A plastic gear cover at the root of a prosthetic thumb is held by its flange, and this piece spreads the pressure of two nuts over that flange in plain sight. Taking the first stud on the flange's outer face as datum, the second M3 stud is 12 mm away, both stand 5.9 mm out of the flange, and the flange is 6.7 mm wide, 3.2 mm to one side of the studs' centres and 3.5 mm to the other; the cover's wall rises 4 mm from the first stud's centre, on the side away from the second; the domed nuts are 5.5 mm across flats, with blind threads 3.6 mm deep. It is handled daily indoors, and 20 a year are enough.

The blind nuts decide the thickness. Under 5.9 - 3.6 = 2.3 mm, a stud would reach the bottom of its nut before anything is clamped. At 3 mm the nuts keep 2.9 mm of thread and 0.7 mm in reserve.

The outline is two 3.3 mm radii joined by straight sides, 18.6 x 6.6 mm. That covers all but 0.2 mm of the flange's width and carries the nuts to their corners, which are 6.4 mm across. Holes of 3.4 mm drop over both studs with some play.

Aluminium 5052 is stiff enough at this thickness to press on the flange between the nuts as well as under them. At 20 a year it is laser-cut from sheet with no tool, then drilled, tumbled to take off the edges that a hand would feel, and anodised against wear and sweat.

The model, in FreeCAD:

```python
"""Thumb strap. The turquoise plate under the domed nuts.

The datum, the first stud on the flange's outer face, lies at (20, 6.4, -11.3). The second stud is toward +x, +y points out of the flange, and the flange's 3.2 mm side is toward -z.
"""

import FreeCAD as App
import Part
from FreeCAD import Vector

Y = Vector(0, 1, 0)
STUDS, STUD_Z, STRAP_Y, STRAP_THICK = (20, 32), -11.3, 6.4, 3


def cross_hole(p, d, y0, y1):
    return Part.makeCylinder(d / 2, y1 - y0, Vector(p[0], y0, p[1]), Y)


STRAP_HOLES = [cross_hole((x, STUD_Z), 3.4, STRAP_Y, STRAP_Y + STRAP_THICK) for x in STUDS]


def strap_sketch():
    r = 3.3
    x0, x1 = STUDS
    a = Vector(x0, STRAP_Y, STUD_Z - r)
    b = Vector(x1, STRAP_Y, STUD_Z - r)
    c = Vector(x1, STRAP_Y, STUD_Z + r)
    d = Vector(x0, STRAP_Y, STUD_Z + r)
    edges = [
        Part.LineSegment(a, b).toShape(),
        Part.Arc(b, Vector(x1 + r, STRAP_Y, STUD_Z), c).toShape(),
        Part.LineSegment(c, d).toShape(),
        Part.Arc(d, Vector(x0 - r, STRAP_Y, STUD_Z), a).toShape(),
    ]
    return Part.Face(Part.Wire(edges))


strap = strap_sketch().extrude(Y * STRAP_THICK)
result = strap.cut(STRAP_HOLES)
Part.show(result)
```
